The rear of a warehouse robot's body is closed by a removable panel that also carries the power switch, a reset button and the charge socket, all for 22 mm panel holes with 27 mm nuts and reaching up to 44 mm inward. With the centre line and the top of the floor plate as datum, the end of the body is 370 mm wide over its side walls and 122.36 mm high, between the floor plate and the load tray, which both reach 2.28 mm past the walls' ends, with M5 threads in the walls' edges at ±180.3 mm, 32.4 and 97.4 mm up, and a battery 328 mm wide and 74 mm high stands 2 mm behind the panel. Warm air from the electronics should get out but fingers must not get in, extra weight at this end, 361 mm behind the axle, is useful because it presses the robot's rear caster to the floor, and 50 panels are needed a year.

Since weight helps here, the panel is plain DC01 steel, laser-cut, 2.28 mm thick. It weighs about 0.5 kg more than aluminium would, which adds 1.7 N m to what holds the caster down.

The three devices must pass over the battery. Their 22.3 mm holes lie 98 mm up, so the 20 mm bodies clear the battery by 14 mm. They are spaced 70 mm apart, which leaves room to turn the nuts.

Air leaves through two columns of ten slots, 28 × 4 mm, at ±130 mm, outside the devices. A finger can't enter 4 mm. The upper four of each column open above the battery and do most of the work; the lower six have only the 2 mm gap behind them.

The outline is 369.5 mm wide, just under the body's width, and four 5.5 mm holes take the wall screws, so the panel comes off with one key. It is 121.76 mm high, which leaves 0.3 mm of play both over the floor plate and under the load tray. At the gap's full 122.36 mm it would have none, and the scatter of cutting and paint could jam it or hold the tray up.

The part in build123d (millimetres):

```python
"""Body panel.

x points to the robot's right, y up from the ground, z rearward from the panel's inner face. The top of the floor plate lies at y = 217.64.
"""

from build123d import *

CLEAR = {2.5: 2.9, 3: 3.4, 4: 4.5, 5: 5.5, 6: 6.6, 6.35: 6.8, 8: 9}
THIN_PLATE = 2.28
FLOOR_T = 3.04
THICK_PLATE = 9.53
FRAME_H = 101.6
FRAME_BOTTOM = 113
FRAME_TOP = FRAME_BOTTOM + FRAME_H
UPRIGHT_Y, UPRIGHT_T = 166, 19.05
DECK_HALF = UPRIGHT_Y + UPRIGHT_T
PANEL_HOLE = 22.3
VENT = (28, 4)
VENT_PITCH = 9
VENTS = 10
BODY_BOTTOM = FRAME_TOP + FLOOR_T
BODY_TOP = 340
BODY_MID = DECK_HALF - THICK_PLATE / 2
BODY_BOLT_Z = (250, 315)
BODY_END_BOLTS = [(s * BODY_MID, z) for s in (-1, 1) for z in BODY_BOLT_Z]
CONVERTER_AT = (105, 282)
POWER_AT, RESET_AT, CHARGE_AT = [(y, 316) for y in (-70, 0, 70)]  # 22 mm panel devices, over the battery
PANEL_VENT_Y = 130


def circles(spots, d):
    """Cuts round holes from the sketch that is being drawn."""
    with Locations(*spots):
        Circle(d / 2, mode=Mode.SUBTRACT)


def end_plate_outline():
    with BuildSketch() as outline:
        with Locations((0, (BODY_TOP + BODY_BOTTOM) / 2)):
            RectangleRounded(2 * DECK_HALF - 0.6, BODY_TOP - BODY_BOTTOM - 0.6, 1)  # 0.3 of play over the floor plate and under the load tray
        circles(BODY_END_BOLTS, CLEAR[5])
    return outline.sketch


def body_panel_outline():
    with BuildSketch() as outline:
        add(end_plate_outline())
        circles([POWER_AT, RESET_AT, CHARGE_AT], PANEL_HOLE)
        with Locations((0, CONVERTER_AT[1])):
            with GridLocations(2 * PANEL_VENT_Y, VENT_PITCH, 2, VENTS):
                SlotOverall(*VENT, mode=Mode.SUBTRACT)
    return outline.sketch


with BuildPart() as part:
    extrude(body_panel_outline(), THIN_PLATE)

result = part.part
```
